The left side of a robot's cabinet is an opening, 278 wide, that gives access to the electronics. Its cover also carries the touch screen and a stop button, and technicians should get it off quickly.

Datum: the opening's centre line at deck level, on the cabinet's outer face.
- Above: a lid, underside at 316. Two M4 cap heads, 7 across and 4 high, hang from it at ±110, 12 behind the face.
- Below: a fixed sill, 1.7 behind the face, with an M4 thread on the centre line, 13 up.
- Screen: body 148 × 103, bezel 160 × 115, clamped from behind, centred 214 up and 8 to the rear; 0.45 kg.
- Stop: a 22 mm series button with a lug against turning, 214 up, 120 to the rear. Its contact block, 28 × 40, starts 13.5 behind the face and is screwed on by turning.

People press the screen and strike the button. It gets wiped with disinfectant. 200 a year.

To come off quickly, the panel has one screw. Two 8 mm holes in its top flange slip up over the hanging heads, and an M4 screw at the foot carries it. With that out, it swings away and drops free.

It is 1.5 mm DC01 steel, laser-cut, folded on three edges and powder coated against disinfectant. The face is 276 mm wide, with 1 mm of gap each side, and starts 5 mm above the deck.

The top flange is 24 mm deep, so that the hook holes, 12 mm in, have metal all round. The side flanges are 12 mm deep and stiffen the sheet against a struck button. They end short of the contact block, which turns as it is screwed on.

The screen's cut-out is 149 × 104 mm, 0.5 mm larger all round than its body and well covered by the bezel. The button's 22.5 mm hole has the notch that keeps it from turning.

The model, in CadQuery:

```python
"""Screen panel. Its top hooks over two screw heads under the lid; with the one screw at its foot out, it swings out and drops free.

The origin is on the floor under the robot's middle, with +Y forward and +Z up; the brief's datum lies at (-140, 0, 254).
"""

import cadquery as cq

CLEAR = {3: 3.4, 4: 4.5, 5: 5.5, 6: 6.6, 8: 9}  # ISO 273 medium
SWITCH_HOLE, SWITCH_NOTCH = 22.5, 3.2  # IEC 60947-5-1, 22 mm series, with the notch against turning
FOAM_GAP = 4
PLATE_T = 8
COVER_TOP = 242
DECK_GAP = FOAM_GAP
DECK_Z = COVER_TOP + DECK_GAP
DECK_TOP = DECK_Z + PLATE_T
CABINET_W = 280
CABINET_L = 300
CABINET_TOP = 570
PANEL_T = 1.5
CABINET_RETURN = 11
PANEL_GAP = 1
PANEL_L, PANEL_Z, PANEL_SCREW_Z = CABINET_L - 2 * (CABINET_RETURN + PANEL_GAP), DECK_TOP + 5, DECK_TOP + 13
SCREEN_AT = (-8, 468)
CABINET_STOP_AT = (-120, 468)  # y, z
SCREEN_BODY = (148, 103, 30)
PANEL_FLANGE, PANEL_SIDE, PEG_HOLE, PANEL_PEGS = 24, 12, 8, [(-128, -110), (-128, 110)]  # the stop's contact block turns clear of the side flange
CABINET_LEFT = cq.Plane(origin=(-CABINET_W / 2, 0, 0), xDir=(0, -1, 0), normal=(-1, 0, 0))

x, y, trim = -CABINET_W / 2, PANEL_L / 2, 2 * PANEL_T + 1
inside = x + PANEL_T
bend = 2 * PANEL_T  # outside radius; the inside radius is PANEL_T

# Front sheet with the top flange
front = (
    cq.Workplane("XZ")
    .moveTo(x + PANEL_FLANGE, CABINET_TOP)
    .lineTo(x + bend, CABINET_TOP)
    .tangentArcPoint((x, CABINET_TOP - bend), relative=False)
    .lineTo(x, PANEL_Z)
    .lineTo(inside, PANEL_Z)
    .lineTo(inside, CABINET_TOP - bend)
    .tangentArcPoint((x + bend, CABINET_TOP - PANEL_T), relative=False)
    .lineTo(x + PANEL_FLANGE, CABINET_TOP - PANEL_T)
    .close()
    .extrude(y - trim, both=True)
)

# Side flanges
sides = (
    cq.Workplane("XY", origin=(0, 0, PANEL_Z))
    .moveTo(x + PANEL_SIDE, y)
    .lineTo(x + bend, y)
    .tangentArcPoint((x, y - bend), relative=False)
    .lineTo(x, -y + bend)
    .tangentArcPoint((x + bend, -y), relative=False)
    .lineTo(x + PANEL_SIDE, -y)
    .lineTo(x + PANEL_SIDE, -y + PANEL_T)
    .lineTo(x + bend, -y + PANEL_T)
    .tangentArcPoint((inside, -y + bend), relative=False)
    .lineTo(inside, y - bend)
    .tangentArcPoint((x + bend, y - PANEL_T), relative=False)
    .lineTo(x + PANEL_SIDE, y - PANEL_T)
    .close()
    .extrude(CABINET_TOP - PANEL_Z - trim)
)

# Peg holes in the top flange
pegs = (
    cq.Workplane("XY", origin=(0, 0, CABINET_TOP))
    .pushPoints(PANEL_PEGS)
    .circle(PEG_HOLE / 2)
    .extrude(-PANEL_T)
)

# Openings in the front: foot screw, stop switch with its notch, screen
stop_y, stop_z = CABINET_STOP_AT
screw = cq.Workplane(CABINET_LEFT).moveTo(0, PANEL_SCREW_Z).circle(CLEAR[5] / 2).extrude(-PANEL_T)
notch = (
    cq.Workplane(CABINET_LEFT)
    .moveTo(-stop_y, stop_z + SWITCH_HOLE / 2)
    .circle(SWITCH_NOTCH / 2)
    .extrude(-PANEL_T)
)
switch = cq.Workplane(CABINET_LEFT).moveTo(-stop_y, stop_z).circle(SWITCH_HOLE / 2).extrude(-PANEL_T)
screen = (
    cq.Workplane(CABINET_LEFT)
    .moveTo(-SCREEN_AT[0], SCREEN_AT[1])
    .rect(SCREEN_BODY[0] + 1, SCREEN_BODY[1] + 1)
    .extrude(-PANEL_T)
)

result = front.union(sides).cut(pegs).cut(screw).cut(notch).cut(switch).cut(screen)
```
